Please design one blade of a two-bladed drone propeller that turns anticlockwise seen from above. Positions are from the rotor's axis and the mid-height of the blade's root.

The blade swings freely on a 3 mm post, 7.5 mm from the axis. The hub's seat is 1.1 mm below mid-height, and a screw's 4.2 mm washer is 1.1 above it. The middle of the hub is 8.4 mm across and rises past the root. For packing, the blade swings back along the arm, where it may reach 57 mm from its post.

At 7,900 rpm the pair should lift 0.63 N for 6.6 mN·m; in hover it lifts 0.44 N at 6,600 rpm. Blades hit walls, branches and fingers, and owners replace them with a screwdriver. The year's need is 800,000, besides spares.

Blades that hit things must bend before they break, so this one is nylon, moulded in one piece and gated at the root.

Its tip is 60 mm from the axis, or 52.5 from the post, which fits the packing limit. The blade is about 14 mm wide at its broadest. Its angle falls from 25° at 24 mm radius to about 15° at the tip, because outer sections move faster and need less angle for the same advance. Thickness falls from 1.7 mm near the root to 0.8 outboard, keeping mass off the tip. The lift is an estimate, to be tested on a stand.

The root is a flat eye, 5.4 mm across and 2 thick, with a 3.2 mm hole. That leaves 0.1 mm round the post and on each face, so the blade swings freely and spin pulls it straight. At about 0.63 g it pulls with 0.00063 x 0.031 x 827² = 13 N, or about 3 MPa across the eye. The eye clears the hub's middle by 0.6 mm, room for the gate's stub.

The model, in CadQuery:

```python
"""Propeller CCW."""

from math import cos, radians, tan
import cadquery as cq

FIT = 0.1
PROP_R = 60
PROP_Z = 45
BLADE = [(-6, 0, 1.7), (6, 0, 1.7), (11, 3, 1.7), (17, 20, 1.3), (24, 25, 1), (33, 22, 0.9), (42, 19, 0.85), (51, 16.5, 0.8), (61, 14.5, 0.8), (72, 13, 0.8)]
BLADE_PLAN = [(10, -2.3), (13, -3), (22, -6.6), (36, -7.3), (52, -4.4), (58.5, -2.4), (PROP_R, 0), (57.5, 2.8), (48, 5), (32, 6.6), (21, 5.8), (13, 2.9), (10, 2.3)]
BLADE_SPAN, CAMBER = 9, 0.8
PIVOT_R = 7.5
PIVOT_D = 3
ROOT_D = 5.4
ROOT_THICK = 2
ROOT_END = 12


def blade_line(angle, lift, bulge=0):
    """The control points of a parabolic camber line across the blade, from its trailing end, as (y, z)."""
    slope, camber = tan(radians(angle)), CAMBER * min(angle / 20, 1)
    return [(y, PROP_Z + y * slope + lift + (2 * bulge + camber if not y else -camber)) for y in (-BLADE_SPAN, 0, BLADE_SPAN)]


def blade_section(r, angle, thick):
    edge = 0.32 / cos(radians(angle))
    back, face = (blade_line(angle, side * edge, side * (thick / 2 / cos(radians(angle)) - edge)) for side in (1, -1))
    return (
        cq.Workplane("YZ", origin=(r, 0, 0))
        .bezier(face)
        .lineTo(*back[2])
        .bezier(back[::-1])
        .close()
        .val()
    )


def make_propeller_ccw():
    """One blade, about the rotor's axis, with the mid-height of its root at z = 45."""
    blade = (
        cq.Workplane("XY", origin=(0, 0, PROP_Z))
        .spline(BLADE_PLAN)
        .close()
        .extrude(10, both=True)
        .intersect(cq.Workplane(obj=cq.Solid.makeLoft([blade_section(*section) for section in BLADE])))
    )
    root = (
        cq.Workplane("XY", origin=(PIVOT_R, 0, PROP_Z))
        .moveTo(0, ROOT_D / 2)
        .threePointArc((-ROOT_D / 2, 0), (0, -ROOT_D / 2))
        .lineTo(ROOT_END - PIVOT_R, -ROOT_D / 2)
        .lineTo(ROOT_END - PIVOT_R, ROOT_D / 2)
        .close()
        .moveTo(0, 0)
        .circle(PIVOT_D / 2 + FIT)
        .extrude(ROOT_THICK / 2, both=True)
    )
    return blade.union(root)


result = make_propeller_ccw()
```
